Please design the block that lifts a car-centring arm above its slide. Datum is the middle of the block's foot, x in the direction of push, y along the lane.

Below is a steel slide plate, 15 mm thick, reaching at least 25 mm either way in x. Above, at z 72, lies the underside of the arm's carrier plate, 120 mm wide in y and 15 mm thick. Both plates can be drilled to suit you.

A lever swings past at mid-height, so stay within x ±28; in y you have ±65. The arm pushes a tyre with up to 4.7 kN along x, 99 mm above the foot and as much as 360 mm from the middle in y. The joint mustn't creep round under that twist. It works indoors, in road dirt and wet from tyres. 48 a year.

The twist decides this block: 4.7 kN × 0.36 m = 1.7 kN m about the vertical. Screws alone would have to hold it by friction, so two 12 mm dowels pass through, as far apart as the length allows, at y ±44. Twist and push add up on one of them, which takes 1,700/0.088 + 4,700/2 = 21.7 kN before friction helps. The force enters over the upper half of the bore and leaves over the lower, so the mean pressure is 21,700 / (12 × 36) = 50 MPa, which 6061 bears easily.

Four 11 mm holes at x ±14, y ±22 let M10 screws clamp carrier plate, block and slide in one stack.

The block is 50 × 120 × 72 mm. The width leaves 3 mm to the lever's limit, and the length matches the carrier plate. It is sawn from flat bar, drilled and reamed. Anodising protects it from wet tyres.

The model, in FreeCAD:

```python
"""Riser."""

import FreeCAD as App
import Part
from FreeCAD import Vector


def grid(xs, ys, zs=(0,)):
    return [(x, y, z) for x in xs for y in ys for z in zs]


def both(half, middle=0):
    return (middle - half, middle + half)


CLEAR = {3: 3.4, 4: 4.5, 5: 5.5, 6: 6.6, 8: 9, 10: 11, 12: 13.5, 16: 17.5, 20: 21}
Z = Vector(0, 0, 1)
RISER_X, RISER_W, RISER_L, RISER_H = 100, 50, 120, 72  # clear of the lever that swings past
RISER_HOLES = grid(both(14, RISER_X), both(22))
RISER_DOWELS = grid([RISER_X], both(44))
DOWEL_D = 12


def drill(piece, spots, d, depth):
    """Holes down into the top face of the piece."""
    return piece.cut([Part.makeCylinder(d / 2, depth, Vector(*spot), -Z) for spot in spots])


riser = Part.makeBox(RISER_W, RISER_L, RISER_H, Vector(-RISER_W / 2, -RISER_L / 2, 0))
riser = drill(riser, [(x - RISER_X, y, RISER_H) for x, y, _ in RISER_HOLES], CLEAR[10], RISER_H)
riser = drill(riser, [(x - RISER_X, y, RISER_H) for x, y, _ in RISER_DOWELS], DOWEL_D, RISER_H)

result = riser
Part.show(result)
```
